This piece closes the belly of a small ducted quadcopter, and holds its video transmitter.
- Datum: the craft's centre in plan, nose toward -y, mm.
- Above it stand four legs, 5.7 across, at (±34.7, 0) and (0, ±44), each with an M2 screw from below.
- Transmitter: 28 g, up to 12 W of heat, four M1.6 threads at 18.0 from the centre on the x and y axes. Another type has M2 threads at 14.1 on the same axes.
- Four propellers, 63.5 across, blow down from (±38.5, ±38.5). Keep out of their stream, and let a hand reach their screws from below.
- Foam feet, 9 across, go under it at (±28.2, 0) and (0, ±37.5). The loaded craft weighs 2.9 N and may land on one foot.
- Needed: 2,000 a year, as light as possible.

The propellers leave only a cross-shaped space, so the plate is a cross: a rectangle with four circular bays of 34 mm radius, 2.25 mm outside the blade tips. The front and rear arms narrow to 9.1 mm, just enough for a 9 mm foot.

I cut it by laser from 1.2 mm aluminium 7075-T6. With the whole 2.9 N on one foot, 6.5 mm from its leg, the section beside the screw hole sees 2.9 x 6.5 / (7.3 x 1.2² / 6) = 11 MPa, so hard landings have plenty in reserve. The metal also draws heat from the transmitter's case.

Both hole patterns lie on the same axes and don't meet: 1.8 mm holes at 18.0 mm, 2.2 mm holes at 14.1 mm. Four 9 mm vents between the axes save weight and let air reach the case. The ends run 3.3 mm past the leg screws, with corners rounded to 3 mm.

CAD program (build123d, mm):

```python
"""Bottom plate."""

from math import sqrt
from build123d import *

WHEELBASE = 109
M = WHEELBASE / 2 / sqrt(2)  # a motor's distance from each centre line
M2_CLEAR = 2.2
M16_CLEAR = 1.8
BOTTOM_T = 1.2
SIDE_POST_X, END_LEG_Y = 34.7, 44
GUARD_POSTS = [(SIDE_POST_X, 0), (-SIDE_POST_X, 0), (0, END_LEG_Y)]
FRONT_LEG = (0, -END_LEG_Y)
LEGS = [*GUARD_POSTS, FRONT_LEG]
STACK_PATTERN, ANALOGUE_PATTERN = 25.5, 20  # the usual squares of flight controllers and transmitters, set cornerwise
STACK_R = STACK_PATTERN / sqrt(2)
STACK_HOLES = [(STACK_R, 0), (0, STACK_R), (-STACK_R, 0), (0, -STACK_R)]
BOTTOM_BAY_R, BOTTOM_END, BOTTOM_CORNER = 34, 3.3, 3
BOTTOM_VENT_D, BOTTOM_VENT_AT = 9, 9

with BuildPart() as plate:
    with BuildSketch() as cross:
        Rectangle(2 * (SIDE_POST_X + BOTTOM_END), 2 * (END_LEG_Y + BOTTOM_END))
        with GridLocations(2 * M, 2 * M, 2, 2):
            Circle(BOTTOM_BAY_R, mode=Mode.SUBTRACT)
        fillet(cross.vertices(), BOTTOM_CORNER)
    extrude(amount=BOTTOM_T)
    with Locations(LEGS):
        Hole(M2_CLEAR / 2)
    with Locations(STACK_HOLES):
        Hole(M16_CLEAR / 2)
    with PolarLocations(ANALOGUE_PATTERN / sqrt(2), 4):
        Hole(M2_CLEAR / 2)
    with PolarLocations(BOTTOM_VENT_AT, 4, 45):
        Hole(BOTTOM_VENT_D / 2)

result = plate.part
```
